A reducer block has a flanged ball bearing, shielded on both faces, at each side, and each needs a cover that keeps it in. Take the block's side face as datum. The recess there is 25.4 mm in diameter and 6.4 mm deep. On its floor lies the bearing's flange, 25 mm across and 1.5 mm thick. The flange must be held in but never clamped: leave about 0.2 mm of float in all.

A 10 mm shaft passes through and turns with the inner ring, which is 13.8 mm across. The block's face is flat and free for fixing out to 27 mm radius, and can be tapped 7 mm deep. A 32 mm coupling turns from 14 mm off the face. End thrust is slight. Dusty air, 600 a year.

The bearing is sunk well below the face, so a flat cover would not reach it. The cap therefore has a spigot, 25.3 mm in diameter, that enters the 25.4 mm recess and centres the cap. It reaches 4.7 mm in. With the recess 6.4 mm deep, 1.7 mm remains for a 1.5 mm flange, which is the 0.2 mm of float asked for.

The bore is 19 mm. It clears the turning inner ring by 2.6 mm all round, yet the spigot's end still covers the flange from 19 to 24.5 mm. Dust is left to the bearing's own shields.

The plate is 50 mm across and 6 mm thick, with six holes for M3 screws on a 39 mm circle. Their 3 mm heads end 9 mm off the face, clear of the coupling at 14 mm.

Every working surface is round about one axis, so it is turned and parted from 6061 bar, and only the holes are drilled afterwards in a jig.

The model, in build123d:

```python
"""Bearing cap. Its spigot shuts the bearing's flange in without clamping it."""

import math
from build123d import *

CLEAR = {3: 3.4, 4: 4.5, 5: 5.5, 6: 6.6}
BELT_W = 20
PULLEY_L = BELT_W + 1
PULLEY_SPIGOT_L = 1.3
BEARING_W = 6
FLANGE_D = 25
HOUSING_W = 44
END_FLOAT = 0.1  # between flange and spigot, and as much again under the flange, so that no pair of bearings is preloaded
SPACER_L = HOUSING_W / 2 - BEARING_W - PULLEY_L / 2 - PULLEY_SPIGOT_L
TEETH_L = 16
HUB_L = 7
BLOCK_W = 53
BEARING_SUNK = BLOCK_W / 2 - (TEETH_L + HUB_L) / 2 - SPACER_L - BEARING_W
CAP_PLATE_D, CAP_PLATE_T, CAP_BORE, CAP_CIRCLE, CAP_SCREWS = 50, 6, 19, 39, 6
Z = Vector(0, 0, 1)
UP_FROM = (Align.CENTER, Align.CENTER, Align.MIN)


def outline(points, plane=Plane.XY):
    """A closed sketch through (x, y) or (x, y, corner radius)."""
    with BuildSketch() as sketch:
        Polygon(*[p[:2] for p in points], align=None)
        for x, y, radius in (p for p in points if len(p) == 3):
            fillet(sketch.vertices().sort_by_distance((x, y, 0))[0], radius)
    face = sketch.face()
    return plane * (face if face.normal_at().Z > 0 else -face)


def turned(points):
    """Revolves (radius, z) about Z."""
    revolve(outline(points, Plane.XZ), Axis.Z)


def hole(at, way, d, depth):
    with Locations(Plane(origin=at, z_dir=way)):
        Cylinder(d / 2, depth, align=UP_FROM, mode=Mode.SUBTRACT)


def cap_holes():
    return [(CAP_CIRCLE / 2 * math.cos(a), CAP_CIRCLE / 2 * math.sin(a)) for a in (2 * math.pi * k / CAP_SCREWS for k in range(CAP_SCREWS))]


spigot, end = FLANGE_D / 2 + 0.15, END_FLOAT - BEARING_SUNK
with BuildPart() as part:
    turned([(CAP_BORE / 2, end), (spigot - 0.4, end), (spigot, end + 0.4), (spigot, 0), (CAP_PLATE_D / 2, 0),
            (CAP_PLATE_D / 2, CAP_PLATE_T - 1), (CAP_PLATE_D / 2 - 1, CAP_PLATE_T), (CAP_BORE / 2, CAP_PLATE_T)])
    for x, y in cap_holes():
        hole((x, y, 0), Z, CLEAR[3], CAP_PLATE_T)

result = part.part
```
